Please design the front shell of a robotic toy mouse, 100,000 a year. Cats bite it, so no seam ahead of the axle.

From the axle's midpoint, x forward, y left, z up, in mm:
- Two frame collars, 32.6 across, leave along the axle from y = ±10.3. Tyres start at y = ±19.1.
- Rear shell: half ball, radius 22.7. Its four 1.7 mm screws arrive at x = 6, y = ±7.3, z = ±15.6. Its lips, radius 20.3, reach from x = -8 to -6.3, above and below.
- Nose plunger, sliding 1 mm along x: land 7 across, flange 9.2 across with its back at x = 47.2, shank 4.2. Its cap bears on your part from behind, at x = 26.5. Spring 5.8 across, seated at x = 29.
- Charging socket: mouth at x = 18.75, z = -16.8, facing down. Plug grip 8.5 (x) by 10.6.
- Main board, 24 wide (29.6 over its holders), at x = 16.5, with plugs to x = 23.8.

Nose load: 50 N at x = 52.3, forward or sideways.

No seam ahead of the axle means one piece from nose to axle, so I injection mould it in ABS. The cavity leaves toward the nose and the core toward the rear. Only the charging port crosses that pull, and it gets a slide. Its recess is 8.9 x 11 mm, 0.2 mm clear of the grip all round.

The wall is about 1.4 mm in the cone. The flanks are flat at y = 18.4, which clears the tyres by 0.7 mm. Hoods over crown and belly reach back to x = -8 and cover the rear shell's lips.

The plunger's guide is a tube in the same moulding, so its two lands stay in line. They have 0.15 mm of play, and their outer ends are 19.7 mm apart to resist the sideways bite. The front land's face, at x = 46.2, stops the flange after 1 mm. Four closed bosses take the screws, each tied to the wall by a web.

The part in FreeCAD (millimetres):

```python
"""Front shell."""

import math
import FreeCAD as App
import Part
from FreeCAD import Vector

DRAFT = 0.6
SLOPE = math.tan(math.radians(DRAFT))
LEAD_IN = 0.3  # chamfer at the mouths of bores and pockets
BODY_R = 22.7
SKIN = [(0, BODY_R), (9, 21.9), (20, 18.7), (35, 13.1), (47.9, 6.7)]
FLANK_Y, COLLAR_R = 18.4, 16.3
LIP = [(48.05, 6.5), (47.8, 6.3)]  # the rounded edge of the cone's mouth
ROOM = [(4, 20.3), (12, 19.7), (20, 17.3), (35, 11.6), (45, 6.7)]
FRONT_WALL = 1.4
SHELL_FIT = 0.1
HOOD_X = -8
HOOD_ROOT = 10.9
HOOD_SLOPE = 0.5
HOOD_LEAN = 2  # draft of the hood's edges
SHELL_SCREWS = [(y, z) for y in (-7.3, 7.3) for z in (-15.6, 15.6)]
SHELL_JOINT_X, SHELL_PILOT_END = 6, 18.5
PORT_RECESS, PORT_FLOOR = (8.9, 11), -18  # takes the 8.5 x 10.6 mm overmould of a micro-USB B plug
PORT_OPENING = (3.6, 9)
PILOT_D = 1.4
BOSS_D = 3.8
SEAT = 1.2
NOSE_BACK = 47.2
NOSE_TRAVEL = 1
PLUNGER_D, PLUNGER_LAND, SHANK_D = 7, 2.6, 4.2  # guided at the cone's mouth and at the shank's end
GUIDE_X, GUIDE_PLAY = 26.5, 0.15  # greased
SPRING_SEAT = 29

ORIGIN = Vector(0, 0, 0)
X_AXIS, Y_AXIS, Z_AXIS = Vector(1, 0, 0), Vector(0, 1, 0), Vector(0, 0, 1)


def polar(r, angle):
    return (r * math.cos(math.radians(angle)), r * math.sin(math.radians(angle)))


def bearing(a, b):
    return math.degrees(math.atan2(b[1] - a[1], b[0] - a[0]))


AXLE = (0, 0)
COLLAR_IN = 10.3
BOARD_X = 16.5
BOARD_T = 1.0
USB_BODY = (7.5, 5.6, 2.5)


def vectors(points):
    return [Vector(x, y, 0) for x, y in points]


def spline(points, start_slope, end_slope):
    curve = Part.BSplineCurve()
    curve.interpolate(Points=vectors(points), InitialTangent=Vector(1, start_slope, 0), FinalTangent=Vector(1, end_slope, 0))
    return curve.toShape()


def turned(points):
    """Revolves a polygon of (X, radius) about X."""
    section = Part.Face(Part.makePolygon(vectors(points + points[:1])))
    return section.revolve(ORIGIN, X_AXIS, 360)


def post(at, d, start, end):
    """A round boss along X, d across at start and drafted toward end."""
    end_r = d / 2 - SLOPE * abs(end - start)
    return turned([(start, 0), (start, d / 2), (end, end_r), (end, 0)]).translated(Vector(0, *at))


def pilot(at, start, end):
    """A drafted screw hole along X, with a lead-in at its mouth."""
    r = PILOT_D / 2
    core = turned([(start, 0), (start, r + LEAD_IN), (start + LEAD_IN, r), (end, r - SLOPE * (end - start)), (end, 0)])
    return core.translated(Vector(0, *at))


def rectangle(length, width, r, z):
    """A centred rectangle at height z, its corners rounded to r."""
    x, y = length / 2 - r, width / 2 - r
    corners = [(x, y), (-x, y), (-x, -y), (x, -y)]
    if r == 0:
        return Part.makePolygon([Vector(*corner, z) for corner in corners + corners[:1]])
    arcs = [Part.makeCircle(r, Vector(*corner, z), Z_AXIS, 90 * i, 90 * i + 90) for i, corner in enumerate(corners)]
    edges = []
    for arc, following in zip(arcs, arcs[1:] + arcs[:1]):
        edges += [arc, Part.makeLine(arc.Vertexes[-1].Point, following.Vertexes[0].Point)]
    return Part.Wire(edges)


def drafted_block(length, width, height, r=0):
    """A block standing on the XY plane, drafted toward its top."""
    inset = SLOPE * height
    foot = rectangle(length, width, r, 0)
    top = rectangle(length - 2 * inset, width - 2 * inset, r - inset if r else 0, height)
    return Part.makeLoft([foot, top], True, True)


def flanks(y):
    """The slab between the wheels, y to each side at the collar's front, drafted toward the nose."""
    corners = [Vector(x, way * (y - 0.02 * (x - COLLAR_R)), -30) for x, way in ((-30, -1), (60, -1), (60, 1), (-30, 1))]
    return Part.Face(Part.makePolygon(corners + corners[:1])).extrude(Vector(0, 0, 60))


def skin():
    """The teardrop: a half ball behind the axle, and before it a curved cone with a socket for the nose."""
    floor = NOSE_BACK - NOSE_TRAVEL
    outline = Part.Wire([
        spline(SKIN, 0, -0.55),
        Part.Arc(*vectors([SKIN[-1], *LIP])).toShape(),
        *Part.makePolygon(vectors([LIP[-1], (floor, LIP[-1][1] - 0.9), (floor, 0), (-BODY_R, 0)])).Edges,
        Part.makeCircle(BODY_R, ORIGIN, Z_AXIS, 90, 180),
    ])
    body = Part.Face(outline).revolve(ORIGIN, X_AXIS, 360)
    return body.common(flanks(FLANK_Y))


def front_zone():
    """What belongs to the front shell: all before the axle, and a hood over the crown and under the belly."""
    zone = Part.makeBox(60, 120, 120, Vector(0, -60, -60))
    # The draft lifts the hood's edges by this much at its end
    rise = -HOOD_X * math.tan(math.radians(HOOD_LEAN)) * math.hypot(1, HOOD_SLOPE)
    for way in (1, -1):
        corners = [Vector(0, y, way * (HOOD_ROOT + abs(y) * HOOD_SLOPE)) for y in (0, 50, -50)]
        hood = Part.Face(Part.makePolygon(corners + corners[:1])).extrude(Vector(HOOD_X, 0, way * rise))
        zone = zone.fuse(hood)
    return zone.removeSplitter()


def collar_seats():
    """The openings for the two collars; the screws' posts and bosses stand between them."""
    seats = []
    for way in (1, -1):
        seat = Part.makeCylinder(COLLAR_R + SHELL_FIT, 40 - COLLAR_IN, Vector(0, 0, COLLAR_IN))
        # Turned so that the cylinder's seam lies behind the shell
        seat.rotate(ORIGIN, Z_AXIS, 180)
        seat.rotate(ORIGIN, X_AXIS, -90 * way)
        seats.append(seat)
    return seats


def port_cutter(depth=10):
    """The charging port: a recess for the plug's grip, and the opening before the socket."""
    x = BOARD_X + BOARD_T + USB_BODY[2] / 2
    recess = drafted_block(*(size + 2 * SLOPE * depth for size in PORT_RECESS), depth, 2)
    recess.translate(Vector(x, 0, PORT_FLOOR - depth))
    opening = drafted_block(*PORT_OPENING, 2.2, 1)
    opening.translate(Vector(x, 0, PORT_FLOOR))
    return recess.fuse(opening)


def make_front_shell():
    floor, mouth_r, guide_r = NOSE_BACK - NOSE_TRAVEL, (PLUNGER_D + GUIDE_PLAY) / 2, (SHANK_D + GUIDE_PLAY) / 2
    pocket_r = mouth_r - SLOPE * (floor - PLUNGER_LAND - SPRING_SEAT)
    bore = (HOOD_X - 1, ROOM[0][1] + SLOPE * (ROOM[0][0] - HOOD_X + 1))
    outline = Part.Wire([
        spline(ROOM, -SLOPE, -0.53),
        *Part.makePolygon(vectors([
            ROOM[-1], (ROOM[-1][0], mouth_r + SEAT), (SPRING_SEAT - 0.5, pocket_r + SEAT - 0.05),
            (GUIDE_X, guide_r + SEAT), (GUIDE_X, 0), (bore[0], 0), bore, ROOM[0]])).Edges,
    ])
    room = Part.Face(outline).revolve(ORIGIN, X_AXIS, 360)
    room = room.common(flanks(FLANK_Y - FRONT_WALL))

    backward = App.Rotation(Y_AXIS, -90)
    # Screw bosses, each tied to the wall by a web
    for at in SHELL_SCREWS:
        room = room.cut(post(at, BOSS_D + 0.4, SHELL_JOINT_X + 24, SHELL_JOINT_X))
        angle = bearing(AXLE, at)
        web = drafted_block(1.3, 4, 9.5)
        web.Placement = App.Placement(Vector(SHELL_JOINT_X + 10, *polar(math.hypot(*at) + 2.5, angle)),
                                      App.Rotation(X_AXIS, angle) * backward)
        room = room.cut(web)
    # Pad behind the port's recess
    pad = drafted_block(6.4, PORT_RECESS[1] + 2, 13.4)
    pad.Placement = App.Placement(Vector(BOARD_X + 10, 0, PORT_FLOOR + 0.95 - 3.2), backward)
    room = room.cut(pad).removeSplitter()

    shell = skin().common(front_zone()).removeSplitter()
    shell = shell.cut(room)
    for seat in collar_seats():
        shell = shell.cut(seat)
    # The plunger's guide: a land at the mouth, the spring's pocket, and a land for the shank
    shell = shell.cut(turned([
        (floor, 0), (floor, mouth_r + LEAD_IN), (floor - LEAD_IN, mouth_r), (floor - PLUNGER_LAND, mouth_r), (SPRING_SEAT, pocket_r),
        (SPRING_SEAT, guide_r + LEAD_IN), (SPRING_SEAT - LEAD_IN, guide_r), (GUIDE_X, guide_r), (GUIDE_X, 0)]))
    for at in SHELL_SCREWS:
        shell = shell.cut(pilot(at, SHELL_JOINT_X, SHELL_PILOT_END))
    shell = shell.cut(port_cutter())
    return shell.removeSplitter()


result = make_front_shell()
Part.show(result)
```
